Two equal supports carry a belt motor over the frame of a robot's arm, one on each side. Heights count from the frame's rails, x from the motor's axis toward the driven pulley.
- Rails: flat, 14 mm wide, 46 mm to each side of the axis. M5 screws come up through them at x = 5 and 39 and reach 10 mm into the support.
- Motor plate: underside at 87.65, 6.35 thick, edge at x = 36. It is clamped by M5 screws at x = 2 and 26, and slides by 2 mm either way.
- The support must also hold an M4 screw that pushes the plate's edge toward -x, to tension the belt.
- Load: the belt pulls the motor with up to 400 N toward +x, at height 69. The motor weighs 1.7 kg.
- 1,000 a year.

Seen from the side, everything this support does lies in one plane, so it can be a flat profile cut from plate. I use 12.7 mm 6061: it fits the 14 mm rail and leaves metal round M5 threads tapped into its edges, 12 deep.

The profile is 53 mm long, with a window that leaves two 13 mm legs. Each support takes 200 N. The legs share it and bend over half the window's height: 100 N × 23 mm on 358 mm³ is 6 MPa. Stiffness is ample.

A lug rises 9 mm above the top at x = 39 to 48 and carries the M4 tension screw at mid-height of the plate's edge. The 3 mm gap to the plate leaves room for its travel.

Both ends are cut with stock and milled parallel, since they set the motor's height and keep its shaft upright. The laser cuts the rest to size.

The model, in FreeCAD:

```python
"""J3 stand."""

import FreeCAD as App
import Part
from FreeCAD import Vector

PITCH = {3: 0.5, 4: 0.7, 5: 0.8, 6: 1, 8: 1.25}
TAP_DRILL = {3: 2.5, 4: 3.3, 5: 4.2, 6: 5}
J3_FACE = 115
DECK_Z = 21
PLATE_T = 6.35
PLATE_SLOTS = (2, 26)
STAND_T = 12.7
STAND_X = (-5, 48)
STAND_LUG = (39, 9)
STAND_FEET = (5, 39)
STAND_RIM = (13, 21)


def tapped_hole(point, direction, d, depth, through=True):
    """The tools that cut a tapped hole from a point in a face, along direction."""
    if through:
        return [Part.makeCylinder(d / 2, depth + 0.01, point, direction)]
    r = TAP_DRILL[d] / 2
    drill_depth = depth + 2.5 * PITCH[d]
    return [Part.makeCylinder(d / 2, depth, point, direction),
            Part.makeCylinder(r, drill_depth, point, direction),
            Part.makeCone(r, 0, 0.6 * r, point + direction * drill_depth, direction)]


def outline(corners):
    """A flat outline from (x, y) corners."""
    points = [Vector(x, y, 0) for x, y in corners]
    return Part.Face(Part.makePolygon(points + points[:1]))


def oblong(x0, x1, y0, y1, r, height):
    """A block with its upright edges rounded."""
    box = Part.makeBox(x1 - x0, y1 - y0, height, Vector(x0, y0, 0))
    return box.makeFillet(r, [e for e in box.Edges if e.BoundBox.ZLength > height / 2])


def stand_height(face):
    return face - PLATE_T - DECK_Z


def stand_blank(face):
    """A motor stand lying flat: two legs, and a lug for the tension screw."""
    (x0, x1), (lug_x, lug_h), h = STAND_X, STAND_LUG, stand_height(face)
    edge = outline([(x0, 0), (x1, 0), (x1, h + lug_h), (lug_x, h + lug_h), (lug_x, h), (x0, h)])
    window = oblong(x0 + STAND_RIM[0], x1 - STAND_RIM[0], STAND_RIM[1], h - STAND_RIM[1], 6, STAND_T)
    return edge.extrude(Vector(0, 0, STAND_T)).cut(window)


def stand_holes(face):
    h, mid = stand_height(face), STAND_T / 2
    tools = []
    # motor plate
    for x in PLATE_SLOTS:
        tools += tapped_hole(Vector(x, h, mid), Vector(0, -1, 0), 5, 12, through=False)
    # feet
    for x in STAND_FEET:
        tools += tapped_hole(Vector(x, 0, mid), Vector(0, 1, 0), 5, 12, through=False)
    # tension screw
    tools += tapped_hole(Vector(STAND_X[1], h + PLATE_T / 2, mid), Vector(-1, 0, 0), 4, STAND_X[1] - STAND_LUG[0])
    return tools


face = J3_FACE

stand = stand_blank(face)
for tool in stand_holes(face):
    stand = stand.cut(tool)

result = stand.removeSplitter()
Part.show(result)
```
